The supply lead of a window cleaning robot leaves through the top of its shell and can't be unplugged there. This sleeve lines the hole and takes the pull on the lead.

Datum: the ends of two bosses inside the shell, z = 0, with z pointing outward.
- The bosses are 4.8 mm across, 10 mm to each side of the hole's axis, and take 2.2 mm screws from inside.
- The hole is 9.6 mm across. Its rim outside leans about 4.5° with the shell: it lies at z = 9.6 mm on average, 9.3 mm on the low side and 10.0 mm on the high side.
- The lead is 6 mm thick and soft.
- A hexagon ferrule crimped on it, 9 mm across flats, bears against the sleeve from inside. A clamp behind the ferrule uses the same screws.
- An outward pull of 60 N must not move the lead.
- Water runs over the outside.

A hundred thousand are needed a year.

The pull decides the layout. The ferrule presses outward on the sleeve's flange, and the flange presses on the shell's bosses, so the screws don't carry the 60 N. The bore is 7.3 mm wide at the flange, which leaves about 28 mm² under the hexagon: 60 / 28 = 2 MPa, little for ABS. Bending loads the flange more. Each boss takes 30 N at its near edge, 3 mm from the tube's foot, where the flange is 9.3 mm wide and 1.6 mm thick: 30 × 3 / (9.3 × 1.6² / 6) = 23 MPa, against about 40 MPa at which ABS yields. That holds, but a sharp corner at the tube's foot can double the stress there, to 46 MPa. So the corner has a radius of 0.8 mm, half the flange's thickness, which keeps the peak to 1.5 times at most: 23 × 1.5 = 35 MPa.

The flange is 1.6 mm thick, with an ear for each screw at 10 mm. From it a tube rises through the hole. It is 8.9 mm across at its end, so it enters the 9.6 mm hole freely, and ends at z = 10.3 mm. As the rim leans, that is 0.3 mm above its high side and 1 mm above its low side.

The sleeve alone wouldn't keep water out: a gap of 0.35 mm round the tube and one of 0.5 mm round the lead open into the shell, where the electrics are. So each is filled all round, over at least 2 mm of its length, with a flexible sealant that bonds to ABS and to the sheath. It is put on tube and lead before they are pushed home, on the lead next to the ferrule, so that the lead stays free to bend at the mouth.

It is moulded. The bore narrows outward to 7 mm and still clears the 6 mm lead, so one pin of the core forms it as far as its mouth and no parting line runs along it. The soft lead bends at the mouth, where a sharp edge would cut into it, so the mouth is rounded to 0.7 mm. The cavity forms this rounding and meets the pin at its inner end, 0.7 mm deep, where no flash is allowed. A tube that ended at z = 9.3 mm would lie 0.7 mm below the rim's high side, and the lead would also bend over the edge of the shell's hole; at 10.3 mm it ends above the whole rim. On the low side the lead can bend over the tube's outer edge too, so that edge is rounded to 0.2 mm. The wall is 0.95 mm thick there, which leaves room for both.

The model, in build123d, has all three radii; the sealant isn't drawn.

```python
"""Cord sleeve, about the hole's axis.

Heights are counted from the glass that the robot stands on: the ends of the shell's bosses, z = 0 in the brief, are at SLEEVE_Z.
"""

from math import radians, tan
from build123d import *

THIN = 1.6
ROOT_R = 0.8  # in the corner where tube and flange meet
DRAFT = 0.7
SLOPE = tan(radians(DRAFT))
TOP_Z = 80
CROWN_ACROSS, CROWN_ALONG, CROWN_ENDS = 0.0004, 0.00073, 1.15e-8
SMALL_CLEAR = 2.5
CORD_Y = -49.5
CORD_D = 9.6
SLEEVE_Z = 69.4
CORD_EAR = 10
MOUTH_R, EDGE_R = 0.7, 0.2  # inside and outside at the tube's end


def pin(at, z0, z1, d):
    return Solid.make_cylinder(d / 2, abs(z1 - z0), Plane((at[0], at[1], min(z0, z1))))


def post(at, root, tip, d):
    """A drafted round post or core pin, d across at its tip."""
    big, small = d / 2 + SLOPE * abs(tip - root), d / 2
    return Solid.make_cone(*((big, small) if tip > root else (small, big)), abs(tip - root), Plane((at[0], at[1], min(root, tip))))


def eared(r, ears, ear_r, turn=0):
    """A disc with two ears, each for one screw."""
    with BuildSketch() as sketch:
        Circle(r)
        SlotCenterToCenter(2 * ears, 2 * ear_r, rotation=turn)
    return sketch.sketch


def roots(part, z):
    """The edges along which walls stand on the part's largest level face at height z."""
    floor = part.faces().filter_by(Plane.XY).filter_by_position(Axis.Z, z - 0.01, z + 0.01).sort_by(SortBy.AREA)[-1]
    return [edge for wire in floor.inner_wires() for edge in wire.edges()]


def crown(x, y):
    return TOP_Z - CROWN_ACROSS * x * x - CROWN_ALONG * y * y - CROWN_ENDS * y ** 4


CORD_SCREWS = [(s * CORD_EAR, CORD_Y) for s in (1, -1)]
SLEEVE_TOP_Z = crown(0, CORD_Y) + 1.56  # 0.3 above the high side of the hole's rim

# The sealant that fills the gaps round tube and lead is not drawn
with BuildPart() as sleeve:
    extrude(Pos(0, 0, SLEEVE_Z - THIN) * eared(6.5, CORD_EAR, 3), THIN)
    add(post((0, 0), SLEEVE_Z, SLEEVE_TOP_Z, CORD_D - 0.7))
    fillet(roots(sleeve, SLEEVE_Z), ROOT_R)
    add(post((0, 0), SLEEVE_Z - THIN, SLEEVE_TOP_Z, 7), mode=Mode.SUBTRACT)
    # The lead bends over the mouth, and on the rim's low side over the outer edge too
    fillet(sleeve.faces().sort_by(Axis.Z)[-1].inner_wires()[0].edges(), MOUTH_R)
    fillet(sleeve.faces().sort_by(Axis.Z)[-1].outer_wire().edges(), EDGE_R)
    add([pin((x, 0), SLEEVE_Z - THIN, SLEEVE_Z, SMALL_CLEAR) for x, _ in CORD_SCREWS], mode=Mode.SUBTRACT)

result = sleeve.part
```
